In the end of a gimbal's aluminium arm, this part holds a strain wave gear and a stainless crossed roller bearing, 50 x 61 x 5, on one axis, under 64 N m peak torque and 0.83 kN across it, down to -70 °C. From the arm's inner face, inward positive, the arm has a 73 mm bore in a round end of 38.5 mm radius and M4 threads at radius 41.5, ±30° and ±50° from its length; the gear's ring, 70 mm across and 6 thick, sits at 12.5 with twelve M3 screws on 62 mm and 56.6 mm clear inside, and the input's bearing housing, as wide as the ring, lies on it under the same screws and is centred over 3 mm; the bearing lies from -3 to 2, clamped by eight M2.5 screws on 67 mm; and the head turns at -8. The joint must be weathertight, a film heater 8 mm wide with a pod of 5.4 x 8 x 2.5 mm must warm the gear, the arm's far side opens only 55 mm, and 20 are needed a year.

Aluminium would shrink onto the 61 mm bearing by 61 × 90 × 13.4 × 10⁻⁶ = 0.07 mm at -70 °C. Titanium shrinks about as little as the bearing does. Both seats and the outer register are turned in one chucking, one seat by back-boring.

The far opening is too narrow, so the housing goes in from the head's side and its flange, 2.5 mm thick, stays outside. Round the bore the arm has only 2 mm of metal, so the flange grows a lug toward the arm's length, where the four M4 threads are. At peak torque they share 64 / 0.0415 = 1.54 kN, or 386 N each, if the bore steadies the housing. An A4-80 screw tightened to 3.7 kN holds 0.15 × 3.7 = 0.55 kN by friction, which is then enough. But all four stand on one side, so the bore must take 386 × 2 × (cos 30° + cos 50°) = 1.16 kN sideways, besides the 0.83 kN. Without the bore they would turn about their own middle, 21 and 32 mm from it, and need 64 / (2 × (0.021 + 0.032)) = 0.6 kN each. The 0.83 kN can add 0.83 × 31 = 26 N m about that middle, which makes it (64 + 26) / 0.106 = 0.85 kN, and its own push a little more. So at 20 °C, peak torque can make the housing slip through its play in the bore, 0.08 mm or more, before it is held. That is a miss: a diamond-coated friction shim, 0.1 mm thick, must go between flange and arm, on bare metal, and 0.1 mm must come off the flange's face there, so that the gear stays at 12.5. At a friction of 0.4 each screw then holds 0.4 × 3.7 = 1.48 kN, which is enough without the bore.

Two grooves run round the outside. One takes a thin O-ring. The other is 0.56 mm deep and 8.5 wide; the heater lies in it, shut in by the arm, with a notch for its pod and leads.

The model, in build123d:

```python
"""Gear housing. z = 0 is the face that the gear's ring sits on, 12.5 inside the arm's inner face; +z points into the arm, +x along it to its root."""

import math
from dataclasses import dataclass, replace
from build123d import *

UP, DOWN = (0, 0, 1), (0, 0, -1)
PITCH = {2.5: 0.45, 3: 0.5, 4: 0.7, 5: 0.8, 6: 1.0}
CLEAR = {2.5: 2.9, 3: 3.4, 4: 4.5, 5: 5.5}
FIT = 0.02
EDGE = 0.3  # lead-in chamfer
PRESS = -0.02
THIN_GROOVE = (1.5, 0.75)


@dataclass(frozen=True)
class Holes:
    """Like holes: "drill", "ream" or "tap", from their mouths along `into`; head is (d,) countersunk or (d, depth) counterbored."""
    kind: str
    d: float
    mouths: list
    depth: float
    into: tuple = DOWN
    through: bool = False
    head: tuple = ()
    fine: float = 0

    @property
    def pitch(self):
        return self.fine or PITCH[self.d]

    @property
    def core(self):
        return round(self.d - self.pitch, 1 if self.d > 3 else 2) if self.kind == "tap" else round(self.d - 0.2, 1) if self.kind == "ream" else self.d

    @property
    def drilled(self):
        return self.depth + (0 if self.through or self.kind == "drill" else 2 * self.pitch if self.kind == "tap" else 0.7)

    @property
    def from_behind(self):
        """The same through holes, entered at their far ends."""
        return replace(self, mouths=[tuple(Vector(mouth) + Vector(self.into) * self.depth) for mouth in self.mouths], into=tuple(-Vector(self.into)))


@dataclass(frozen=True)
class Gear:
    """A flat strain wave component set. z = 0 is the circular spline's mounting face; screws and two dowels hold the flexspline's boss."""
    size: int
    ratio: int
    torque: tuple  # rated, peak
    spline_r: float
    spline_t: float
    spline_screws: list
    flex_r: float
    flex_face: float
    boss_r: float
    screw: int
    screws: list
    dowels: list
    room_r: float  # round the cup

    @property
    def seat_top(self):
        return self.spline_t + 3

    @property
    def boss_top(self):
        return self.flex_face + FLEX_BOSS_T

    @property
    def spline_taps(self):
        return Holes("tap", 3, at(self.spline_screws, 0), 7.8)

    @property
    def hub_holes(self):
        return [Holes("tap", self.screw, at(self.screws, self.flex_face), 7.1), Holes("ream", 3 + PRESS, at(self.dowels, self.flex_face), FLEX_DOWEL_GRIP)]

    @property
    def input_holes(self):
        flange = INPUT_FLANGE_TOP - self.spline_t
        return [clearance(3, at(self.spline_screws, INPUT_FLANGE_TOP), flange), Holes("tap", 2.5, at(POSTS, INPUT_FLANGE_TOP), flange, through=True)]


def polar(r, angle):
    return (r * math.cos(math.radians(angle)), r * math.sin(math.radians(angle)))


def circle(d, count, start=0):
    return [polar(d / 2, start + k * 360 / count) for k in range(count)]


def at(points, z):
    return [(x, y, z) for x, y in points]


def clearance(size, mouths, depth, into=DOWN, head=()):
    return Holes("drill", CLEAR[size], mouths, depth, into, True, head)


EL_GEAR = Gear(20, 160, (28, 64), 35, 6, circle(62, 12, 15), 25.7, -8, 16, 4, circle(24, 8), circle(26, 2, 22.5), 28.3)
FLEX_BOSS_T = 2
FLEX_DOWEL_GRIP = 6.1
INPUT_FLANGE_TOP = 9.5
POSTS = [polar(24.5, a) for a in (150, 210)]
BAY_CORNER = 5.5
EL_GEAR_Z = 12.5
HOUSING_SCREW_R, HOUSING_WAYS = 41.5, (-50, -30, 30, 50)  # the gear fills the arm's round end, so its screws stand toward the root
HOUSING_SCREWS = [polar(HOUSING_SCREW_R, way) for way in HOUSING_WAYS]
EL_BEARING = (25, 30.5, 5)
EL_BEARING_Z = (-15.5, -10.5)
HOUSING_R = 36.5
HOUSING_FLANGE_R = 37.5
HOUSING_FLANGE_T = 2.5
HOUSING_LUG_W = 10
HOUSING_FACE = -16.5
HOUSING_PILOT_R = HOUSING_R - 2 * FIT  # the arm shrinks onto it at -70 C
HOUSING_SEAL_R, HOUSING_SEAL_Z = HOUSING_R - THIN_GROOVE[1], (-11, -11 + THIN_GROOVE[0])
HEATER_GROOVE_R = HOUSING_R - 0.6
HEATER_GROOVE_Z = (-8.5, 0)
EL_POD_WAY = 30
POD_NOTCH = (37.5, 5)
EL_OUTER_SCREWS = circle(67, 8, 7.5)
HOUSING_HOLES = [EL_GEAR.spline_taps, clearance(4, at(HOUSING_SCREWS, -EL_GEAR_Z - HOUSING_FLANGE_T), HOUSING_FLANGE_T, UP),
                 Holes("tap", 2.5, at(EL_OUTER_SCREWS, HOUSING_FACE), 5.7, UP)]
HOUSING_LUG_R = HOUSING_SCREW_R + HOUSING_LUG_W / 2
HOUSING_GROOVES = [(HOUSING_SEAL_R, HOUSING_SEAL_Z), (HEATER_GROOVE_R, HEATER_GROOVE_Z)]
HOUSING_SECTION = [(EL_BEARING[1], HOUSING_FACE, EDGE), (HOUSING_PILOT_R, HOUSING_FACE), (HOUSING_PILOT_R, -EL_GEAR_Z - HOUSING_FLANGE_T),
                   (HOUSING_LUG_R, -EL_GEAR_Z - HOUSING_FLANGE_T), (HOUSING_LUG_R, -EL_GEAR_Z), (HOUSING_PILOT_R, -EL_GEAR_Z),
                   *[corner for r, (low, high) in HOUSING_GROOVES for corner in ((HOUSING_PILOT_R, low), (r, low), (r, high), (HOUSING_PILOT_R, high))],
                   (HOUSING_PILOT_R, EL_GEAR.seat_top, 0.5), (EL_GEAR.spline_r, EL_GEAR.seat_top, EDGE), (EL_GEAR.spline_r, 0), (EL_GEAR.room_r, 0),
                   (EL_GEAR.room_r, EL_BEARING_Z[1]), (EL_BEARING[1], EL_BEARING_Z[1])]


def chamfered(section):
    """The corners of a section, with each chamfer as two of them."""
    points = []
    for k, (r, z, *size) in enumerate(section):
        for other in (section[k - 1], section[(k + 1) % len(section)]) if size else ():
            share = size[0] / math.dist((r, z), other[:2])
            points.append((r + (other[0] - r) * share, z + (other[1] - z) * share))
        if not size:
            points.append((r, z))
    return points


def profile(section):
    with BuildSketch(Plane.XZ) as sketch:
        Polygon(*chamfered(section), align=None)
    return sketch.sketch


def hole_shape(holes):
    r, core, past = holes.d / 2, holes.core / 2, 0.01
    if len(holes.head) == 2:
        wall = [(holes.head[0] / 2, -past), (holes.head[0] / 2, holes.head[1]), (r, holes.head[1])]
    elif holes.head or holes.kind == "ream":
        mouth = holes.head[0] / 2 if holes.head else r + EDGE
        wall = [(mouth + past, -past), (r, mouth - r)]
    else:
        wall = [(r, -past)]
    if holes.through:
        wall += [(r, holes.depth + past), (0, holes.depth + past)]
    else:
        wall += [(r, holes.depth)] + [(core, holes.depth), (core, holes.drilled)] * (core < r) + [(0, holes.drilled + 0.6 * core)]
    with BuildPart() as shape:
        revolve(profile([(0, -past), *wall]), Axis.Z)
    return shape.part


def drill(*groups):
    """Cuts groups of holes into the piece that is being built."""
    for holes in groups:
        shape = hole_shape(holes)
        add([Plane(mouth, z_dir=holes.into).location * shape for mouth in holes.mouths], mode=Mode.SUBTRACT)


def corners(sketch, outward=True):
    """The sharp corners of a sketch that point out of it, or into it."""
    found = []
    for face in sketch.faces():
        edges = face.edges()
        for vertex in face.vertices():
            spot = Vector(vertex)
            ways = [edge.tangent_at(end) * (1 - 2 * end) for edge in edges for end in (0, 1) if (edge.position_at(end) - spot).length < 1e-4]
            middle = ways[0] + ways[1]
            if middle.length > 0.05 and face.is_inside(spot + middle.normalized() * 0.05) == outward:
                found.append(vertex)
    return found


def cut(sketch, low, high):
    extrude(Pos(0, 0, low) * sketch, high - low, dir=UP, mode=Mode.SUBTRACT)


def discs(points, radius):
    with BuildSketch() as sketch:
        with Locations(*points):
            Circle(radius)
    return sketch.sketch


with BuildPart() as part:
    revolve(profile(HOUSING_SECTION), Axis.Z)
    with BuildSketch() as flange:
        Circle(HOUSING_FLANGE_R)
        SlotArc(Edge.make_circle(HOUSING_SCREW_R, start_angle=HOUSING_WAYS[0], end_angle=HOUSING_WAYS[-1]), HOUSING_LUG_W)
        fillet(corners(flange, outward=False), BAY_CORNER)
    extrude(flange.sketch, 30, both=True, mode=Mode.INTERSECT)
    cut(discs([polar(POD_NOTCH[0], EL_POD_WAY)], POD_NOTCH[1]), HEATER_GROOVE_Z[0], EL_GEAR.seat_top)
    drill(*HOUSING_HOLES)

result = part.part
```
